A tiny drive cage has two upright side plates, 0.16 mm thick with 2.68 mm between them. This part joins them along the top, and another along the bottom, so that the plates can't lean or twist.

Measure from the middle of its length. Each side plate has three slots, 0.95 mm long and 0.26 mm high, centred at -2.3, 0 and +2.3 mm. Two upright ribs, 0.16 mm thick, stand across the outer face at ±1.15 mm. On the inner face, cross walls of the same thickness come up at -3.40 and +3.65 mm and need something to land on. The side plates' outer faces are 3.0 mm apart, and nothing may stand proud of them.

The cage reacts 0.8 N of alternating thrust at 330 Hz, half of it at this level. The whole robot weighs 750 mg and uses eight of these, so every milligram counts. Volume is 160 a year.

Mass decides this shape: a plain plate would do the job, but most of it would carry nothing. I cut three windows of 1.9 × 2.0 mm, which take away 55 % of the area.

What remains is a ladder, 7.4 mm long and 2.68 mm wide. Its 0.4 mm rungs lie at ±1.15 mm, under the ribs, and its 0.45 mm end bars meet the cross walls. The two side strips are 0.34 mm wide. Even if they took the full 0.4 N alone, the stress would be 0.4 / (2 × 0.34 × 0.16) = 3.7 MPa.

Three tabs a side, 0.85 mm long, fill the slots with 0.1 mm of play for glue and end flush with the plates' outer faces.

The material is 0.16 mm carbon fibre laminate, laser-cut. It is stiff and light, and the tabs and windows come out of the same cut.

The model, in build123d:

```python
"""Rail web."""

from build123d import *

CAGE_T = 0.16
CAGE_W = 3.0
CAGE_INSIDE = CAGE_W - 2 * CAGE_T
TAB_L = 0.85
RAIL_L = 7.4
BAYS, BAY_PITCH, BAY_L, BAY_W = 3, 2.3, 1.9, 2.0

with BuildPart() as web:
    with BuildSketch():
        Rectangle(RAIL_L, CAGE_INSIDE)
        with GridLocations(BAY_PITCH, 0, BAYS, 1):
            Rectangle(TAB_L, CAGE_W)
            Rectangle(BAY_L, BAY_W, mode=Mode.SUBTRACT)
    extrude(amount=CAGE_T / 2, both=True)

result = web.part
```
